In a robot whose upper arm has two sides, this side alone carries the torque from the shoulder drive to the elbow drive. The output faces of the two reducers lie in one plane, the datum, with axes 240 mm apart. The shoulder's output is 90 mm across, with a 60 mm centring boss, sixteen M4 screws on 77 mm and a 4 mm dowel; the elbow's is 64 mm, with a 45 mm boss, sixteen M3 on 54 mm and a 3 mm dowel. The joints' housings end 5.5 mm inboard of the datum. A 12 mm tie rod runs along each axis, with its shoulder 18 mm outboard, where a separate flat plate will close the side. Peak torques are 204 and 70 N m, in a dry laboratory. We build 120 robots a year, with one such side each.

An open tub that a plate closes into a box is stiff in twist and can be cast without a core. So it is sand cast in A356 and milled from both sides.

The floor is 5 mm and the walls taper to 4 at the rim, which is milled level with the tie rods' shoulders. The inner face lies 4 inboard of the datum, 1.5 clear of the housings. Each reducer output sinks into a recess 2 wider than itself and centres in a bore through the hub.

The hubs are 8 mm thick at the shoulder and 6 at the elbow. Sixteen M4 at about 4 kN hold 16 × 4000 × 0.15 × 0.0385 = 370 N m by friction, so the dowel only sets the angle. Its hole is 0.02 under size to keep it in this part.

The ends have radii of 65 and 50, to surround the hubs. Fourteen posts grow from the wall and take the plate's M4 screws.

CAD program (CadQuery, mm):

```python
"""Right arm.

The origin lies on the shoulder's axis (J2), midway between the arm's two sides. The brief's datum is the plane y = -86,
outboard is -y, and the elbow's axis (J3) is at z = 240.
"""

import math
import cadquery as cq

X, Y = cq.Vector(1, 0, 0), cq.Vector(0, 1, 0)
UPPER_ARM = 240
PITCH = {4: 0.7}
TAP_DRILL = {4: 3.3}
CLEAR = {3: 3.4, 4: 4.5}
WALL = 5
DRAFT = 1.5
STOCK = 1.5
LEAD_IN = 0.5
DOWEL_FIT = 0.02
HUB_T = 8
MEDIUM_HUB_T = 6
DATUM_Y = -86
ARM_R2, ARM_R3, ARM_BACK_R, ARM_FRONT_R = 65, 50, 520, 450
ARM_Y, ARM_RIM_Y = 82, 104
POST_D = 10
POST_INSET = 10.5
POST_PLACES = ((0, 0.2, 0.68, 1), (0.25, 0.5, 0.75), (0, 0.3, 0.8, 1), (0.25, 0.5, 0.75))  # along the four arcs of the outline

# The reducers' outputs: diameter, bolt circle, boss, screw, number of screws, dowel
LARGE = (90, 77, 60, 4, 16, 4)  # size 25, J1 and J2
MEDIUM = (64, 54, 45, 3, 16, 3)  # size 17, J3 and J4
J3_FACE_D = MEDIUM[0] - 2
RIGHT_HUBS = ((0, HUB_T, LARGE, LARGE[0]), (UPPER_ARM, MEDIUM_HUB_T, MEDIUM, J3_FACE_D))


def crown(half_width):
    return half_width * math.tan(math.radians(DRAFT))


def arm_arcs(inset):
    """The bowed outline of the upper arm as four tangent arcs (start, middle, end), in x and z."""
    def centre(a, b):
        z = (a * a - b * b + UPPER_ARM ** 2) / (2 * UPPER_ARM)
        return cq.Vector(math.sqrt(a * a - z * z), z, 0)

    low, high, r2, r3 = cq.Vector(0, 0, 0), cq.Vector(0, UPPER_ARM, 0), ARM_R2 - inset, ARM_R3 - inset
    back, front = centre(ARM_BACK_R - ARM_R2, ARM_BACK_R - ARM_R3), centre(ARM_FRONT_R + ARM_R2, ARM_FRONT_R + ARM_R3)
    a, b = low + (low - back).normalized() * r2, low + (front - low).normalized() * r2
    c, d = high + (front - high).normalized() * r3, high + (high - back).normalized() * r3
    return [(a, low - Y * r2, b), (b, front - X * (ARM_FRONT_R + inset), c),
            (c, high + Y * r3, d), (d, back - X * (ARM_BACK_R - inset), a)]


def arm_outline(inset, y):
    arcs = arm_arcs(inset)
    outline = cq.Workplane("XZ", origin=(0, y, 0)).moveTo(arcs[0][0].x, arcs[0][0].y)
    for _, middle, end in arcs:
        outline = outline.threePointArc((middle.x, middle.y), (end.x, end.y))
    return outline.wire().val()


def arm_loft(*sections):
    wires = [arm_outline(inset, y) for inset, y in sections]
    return cq.Workplane(obj=cq.Solid.makeLoft(wires, True))


def along_outline(inset):
    return [cq.Edge.makeThreePointArc(*arc).positionAt(place)
            for arc, places in zip(arm_arcs(inset), POST_PLACES) for place in places]


POSTS, POST_ROOTS = along_outline(POST_INSET), along_outline(0)


def arm_tub():
    """One side of the upper arm, open toward the plate that closes it; the posts for that plate grow out of the wall."""
    top = ARM_RIM_Y + 2 * STOCK
    tub = arm_loft((crown(ARM_Y - ARM_RIM_Y), -ARM_Y), (0, -ARM_RIM_Y)).faces(">Y").edges().fillet(2)
    room = (
        arm_loft(*((WALL - 1 + 1.5 * crown(ARM_RIM_Y - y), -y) for y in (ARM_Y + WALL, top)))
        .faces(">Y").edges().fillet(3)
    )
    for post, root in zip(POSTS, POST_ROOTS):
        way = root - post
        room = room.cut(
            cq.Workplane("ZX", origin=(0, -top, 0))
            .center(root.y, root.x)
            .slot2D(2 * way.Length + POST_D, POST_D, math.degrees(math.atan2(way.x, way.y)))
            .extrude(top - ARM_Y, taper=-DRAFT)
        )
    return tub.cut(room)


def lathe(profile, z):
    """A round body about the line along y at that height, from (radius, y) corners."""
    return cq.Workplane("XY", origin=(0, 0, z)).polyline(profile).close().revolve(360, (0, 0, 0), (0, 1, 0))


part = arm_tub()
for z, hub_t, unit, face_d in RIGHT_HUBS:
    r, seat_y = unit[0] / 2 + 6, DATUM_Y - hub_t - STOCK
    part = part.union(lathe([(0, seat_y), (r, seat_y), (r + 1, -ARM_Y - 2), (0, -ARM_Y - 2)], z))

for z, hub_t, (out_d, out_pcd, boss_d, screw, out_screws, dowel), face_d in RIGHT_HUBS:
    face_y = DATUM_Y - hub_t
    out_r, boss_r = out_d / 2 + 1, boss_d / 2
    # Each seat has its lead-in
    part = part.cut(lathe([
        (0, -ARM_Y), (out_r + LEAD_IN, -ARM_Y), (out_r, -ARM_Y - LEAD_IN), (out_r, DATUM_Y),
        (boss_r + LEAD_IN, DATUM_Y), (boss_r, DATUM_Y - LEAD_IN), (boss_r, face_y),
        (face_d / 2, face_y), (face_d / 2, face_y - STOCK), (0, face_y - STOCK),
    ], z))
    face = cq.Workplane("XZ", origin=(0, face_y, z))
    part = part.copyWorkplane(face).polarArray(out_pcd / 2, 180 / out_screws, 360, out_screws).hole(CLEAR[screw])
    # The dowel is pressed in to half its length, and slips into the reducer's output
    part = part.copyWorkplane(face).pushPoints([(-out_pcd / 2, 0)]).hole(dowel - DOWEL_FIT)

part = (
    part.copyWorkplane(cq.Workplane("XZ", origin=(0, -ARM_RIM_Y, 0)))
    .pushPoints([(post.x, post.y) for post in POSTS])
    .cboreHole(TAP_DRILL[4], 4, 10, 10 + 2.5 * PITCH[4])
)

result = part
```
